A robot's inner arm has a 116 mm round opening at each end, through which fitters reach the joint's screws. Design one lid that fits both, 1000 a year. Around each opening are four M4 threads on a 116 mm square, centred on the opening.

At one end the lid lies on the arm's flat top. At the other it lies in a recess in the underside, 139 mm square with 11.5 mm corner radii and 4 mm deep, and neither lid nor button-head screws, 2.2 mm high, may stand out of it. The lid moves with the arm, so keep it light. It only keeps dust and fingers out.

The recess decides the size for both ends. With 2.2 mm screw heads in 4 mm of depth, the lid can be 1.8 mm thick at most. I take 1.5 mm, which leaves the heads 0.3 mm below the surface.

It is 138 mm square, 0.5 mm clear of the recess on each side. The 11 mm corners are concentric with the screws, so there is an even edge round each hole. The holes are 4.5 mm for M4.

The blank is laser cut from 5052 sheet and stays flat. It weighs 138² x 1.5 mm³ x 2.7 g/cm³, about 77 g. In steel it would be some 220 g, for no gain, as the lid carries nothing. The plain symmetric shape means it can't be fitted the wrong way round.

The part in CadQuery (millimetres):

```python
"""Access lid."""

import cadquery as cq

LID_SIDE = 138
LID_T = 1.5
LID_CORNER = 11
LID_PITCH = 116

result = (
    cq.Workplane("XY")
    .box(LID_SIDE, LID_SIDE, LID_T, centered=(True, True, False))
    .edges("|Z")
    .fillet(LID_CORNER)
    .faces(">Z")
    .workplane(origin=(0, 0, LID_T))
    .rarray(LID_PITCH, LID_PITCH, 2, 2)
    .hole(4.5)
)
```
